Design the flange that joins a robot joint's gear to the moving link. It takes 95 N m of torque, 72 N m of bending and 1,500 N. Depths run rearwards from the link's face.

The link locates on 48 h7 and has eight M5 screws on a 30 mm circle from 22.5 degrees and four 3 mm pins on 33 mm from 45 degrees. A seal lip runs on the same 48 mm from 2 to 4. The bearing's inner ring, bore 37, starts at 4 and ends at 8.6, with twelve M2.5 threads on 41.5 mm from 0 degrees.

The gear cup's boss, bore 18, from 8.4 to 10.2 under a clamp ring of bore 18.1, lies on a shim whose front face is at 8.3. Eight M4 screws, on 25 mm from 0 degrees, reach 4.3 mm past that face. A cable tube is pressed in, 16.53 mm across from 1.4 to 8.3, with an 18.5 mm head from 0.2 to 1.4. Nothing may stand beyond the link's face, and the grease behind must stay in.

Short threads carry the whole joint here, so I use tempered 42CrMo4, turned and blackened. The seal track, the pilots and the tube's bore are finished in one chucking to keep them true.

The M5 and M4 threads are each 5.5 mm deep in 8.3 mm of steel, so they overlap in depth. Setting them 22.5 degrees apart leaves 1.4 mm between them. All are blind, which keeps grease in. The tightest place is between a pin hole and the M4 thread inside it: 16.5 - 12.5 - 1.5 - 2 = 0.5 mm. I accept that, as the M5 screws alone hold about 160 N m by friction.

A 4 mm brim lies on the bearing ring. Its twelve M2.5 heads are sunk 2.6 mm, just below the link's face. Bending pulls the worst screw with 4 x 72/(12 x 0.0415) = 580 N, against about 2,200 N of preload. These holes go through, so their threads need sealing. So does the face between brim and ring, or grease creeps along it into the holes and out under the heads. A thin spigot at the rear centres the cup.

The model, in CadQuery:

```python
"""Output flange."""

import math
import cadquery as cq

EDGE = 0.2  # broken edge
LEAD_IN = 0.3  # chamfer of pilots and seats
RIM_CHAMFER = 0.4
PILOT_PLAY = 0.02  # comes off the spigot
PITCH = {1.6: 0.35, 2: 0.4, 2.5: 0.45, 3: 0.5, 4: 0.7, 5: 0.8}
CLEARANCE = {1.6: 1.8, 2: 2.2, 2.5: 2.7, 3: 3.2, 4: 4.3}  # ISO 273 fine, M1.6 medium
COUNTERBORE = {1.6: 3.3, 2: 4.1, 2.5: 4.7}
DRILL_POINT = 140
TAP_RUN_OUT = 1.6  # pitches of core hole under a blind thread


def spaced(count, first=0):
    return [first + k * 360 / count for k in range(count)]


def polar(diameter, angles):
    return [(diameter / 2 * math.cos(math.radians(a)), diameter / 2 * math.sin(math.radians(a))) for a in angles]


OUTPUT_D, OUTPUT_BRIM = 48, 4  # h7 pilot for the next link, and the seal's track
OUTPUT_HUB_D, OUTPUT_T = 37, 8.3
CUP_BORE, CUP_SPIGOT_L = 18, 2.9
SPIGOT_END = OUTPUT_T + CUP_SPIGOT_L
OUTPUT_XY = polar(30, spaced(8, 22.5))  # M5 for the next link; they hold 160 N m by friction
LINK_DOWEL_XY, LINK_DOWEL_D = polar(33, spaced(4, 45)), 3  # H7, for the link's ISO 8734 pins, which clock it and bear 180 N m
CUP_SCREW_XY = polar(25, spaced(8))
RACE_SCREW_XY = polar(41.5, spaced(12))
M5_DEPTH, M4_DEPTH = 5.5, 5.5
RACE_SCREW_SEAT = 2.6
TUBE_Z = 0.2  # its head lies under the output face
TUBE_HEAD_D, TUBE_HEAD_L = 18.5, 1.2
TUBE_SEAT_D = 16.5
DOWEL_DEPTH = 3.5
OUTPUT_OUTSIDE = [
    (OUTPUT_D, 0, RIM_CHAMFER), (OUTPUT_D, OUTPUT_BRIM, LEAD_IN), (OUTPUT_HUB_D - PILOT_PLAY, OUTPUT_BRIM),
    (OUTPUT_HUB_D - PILOT_PLAY, OUTPUT_T, LEAD_IN), (CUP_BORE - PILOT_PLAY, OUTPUT_T), (CUP_BORE - PILOT_PLAY, SPIGOT_END, LEAD_IN)]
OUTPUT_INSIDE = [
    (TUBE_HEAD_D + 0.2, 0, EDGE), (TUBE_HEAD_D + 0.2, TUBE_Z + TUBE_HEAD_L), (TUBE_SEAT_D, TUBE_Z + TUBE_HEAD_L, LEAD_IN), (TUBE_SEAT_D, SPIGOT_END, EDGE)]


def section(outside, inside):
    """Half section between two contours, with its chamfers, ready to revolve about z."""
    corners = outside + inside[::-1]
    vertices = [cq.Vector(d / 2, z) for d, z, *_ in corners]
    points = []
    for i, (_, _, *size) in enumerate(corners):
        vertex = vertices[i]
        if size:
            for neighbour in (vertices[i - 1], vertices[(i + 1) % len(vertices)]):
                points.append(vertex + (neighbour - vertex).normalized() * size[0])
        else:
            points.append(vertex)
    return cq.Workplane("XZ").polyline([(p.x, p.y) for p in points]).close()


def point_length(d):
    return d / 2 / math.tan(math.radians(DRILL_POINT / 2))


def blind_hole(d, depth, core, core_depth):
    """Cutter for a tapped or reamed hole that runs down from z = 0, with its drilled core and point."""
    return (
        cq.Workplane("XZ")
        .polyline([(0, 0), (0, -core_depth - point_length(core)), (core / 2, -core_depth), (core / 2, -depth), (d / 2, -depth), (d / 2, 0)])
        .close()
        .revolve(360, (0, 0, 0), (0, 1, 0))
    )


def tapped_hole(m, depth):
    return blind_hole(m, depth, m - PITCH[m], depth + TAP_RUN_OUT * PITCH[m])


def from_rear(cutter, points, z):
    return (
        cq.Workplane("XY", origin=(0, 0, z))
        .pushPoints(points)
        .eachpoint(lambda loc: cutter.val().moved(loc), True)
    )


def from_front(cutter, points, z):
    return from_rear(cutter.rotate((0, 0, 0), (1, 0, 0), 180), points, z)


flange = (
    section(OUTPUT_OUTSIDE, OUTPUT_INSIDE)
    .revolve(360, (0, 0, 0), (0, 1, 0))
    .cut(from_front(tapped_hole(5, M5_DEPTH), OUTPUT_XY, 0))
    .cut(from_front(blind_hole(LINK_DOWEL_D, DOWEL_DEPTH, LINK_DOWEL_D - 0.1, DOWEL_DEPTH + 0.6), LINK_DOWEL_XY, 0))
    .cut(from_rear(tapped_hole(4, M4_DEPTH), CUP_SCREW_XY, OUTPUT_T))
    .faces("<Z")
    .workplane(origin=(0, 0, 0))
    .pushPoints(RACE_SCREW_XY)
    .cboreHole(CLEARANCE[2.5], COUNTERBORE[2.5], RACE_SCREW_SEAT)
)

result = flange
```
